- Hand tool supplied with a peristaltic pump, 2,000 a year. It has two uses: winding a new tube into the opened head, and turning the rotor of a closed head.
- Datum: the rotor shaft's end face; depths run inward from it.
- Shaft: 12.65 mm across, with a slot 3.2 mm wide and 6.5 mm deep across its end.
- Open head: a washer 20 mm across at depth 8.9; a plate 48 mm across, depth 10.4 to 13.4. The tube, 9.6 mm thick, must be pushed down past the plate's rim into a race of 27.5 mm radius.
- Closed head: the shaft's end lies 1 mm inside a 12.7 mm bore. The nearest screw boss stands 28.9 mm from the axis.
- Torque: up to 0.6 N m by hand.
- It must not nick soft silicone, and is rinsed with water.

Both uses turn the same slot, so one flat plate serves for both: 3 mm stainless 304, laser cut, with 0.8 mm corners and tumbled edges that cannot nick the tube.

For loading, the long edge drops into the slot. A notch, 14 mm wide and 2 mm deep, straddles the 12.65 mm shaft with 0.7 mm of play each way. The edge beside it hangs at a depth of about 8.4, just above the washer. At one end a 5 mm prong reaches to about 13.4, the plate's inner face. It starts 24.5 mm from the axis, only 0.5 mm outside the rim, so the user holds the key outward as it turns. The user's hand presses the tube down; the 0.6 N m goes through the slot to the rollers. Even if all of it fell on the prong, that would push sideways with only 600 / 26 = 23 N.

For a closed head, a blade on the opposite edge, 12 mm wide and 9 mm long, enters the 12.7 mm bore and the slot. The body is 56 mm wide and still swings inside the screw bosses.

CAD program (CadQuery, mm):

```python
"""Loading key, flat on XY. X = 0 is the rotor's axis; Y = 0 is the long edge, about 8.4 below the shaft's end when loading. The prong points to -Y, the blade to +Y."""

import cadquery as cq

KEY_T, KEY_W, KEY_H, KEY_CORNER, KEY_NOTCH, KEY_PRONG, KEY_BLADE = 3, 56, 22, 0.8, (14, 2), (3.5, 5), (12, 9)


def key_outline():
    """Clockwise. The notch sits in the open rotor's slot while the prong tucks the tube in; the blade turns the rotor of a closed head."""
    (notch, deep), (prong, long), (blade, reach), x = KEY_NOTCH, KEY_PRONG, KEY_BLADE, KEY_W / 2
    return [(-x, 0), (-x, KEY_H), (-blade / 2, KEY_H), (-blade / 2, KEY_H + reach), (blade / 2, KEY_H + reach), (blade / 2, KEY_H), (x, KEY_H),
            (x, -long), (x - prong, -long), (x - prong, 0), (notch / 2, 0), (notch / 2, deep), (-notch / 2, deep), (-notch / 2, 0)]


key = (
    cq.Workplane("XY")
    .polyline(key_outline())
    .close()
    .extrude(KEY_T)
    .edges("|Z")
    .fillet(KEY_CORNER)
)

result = key
```
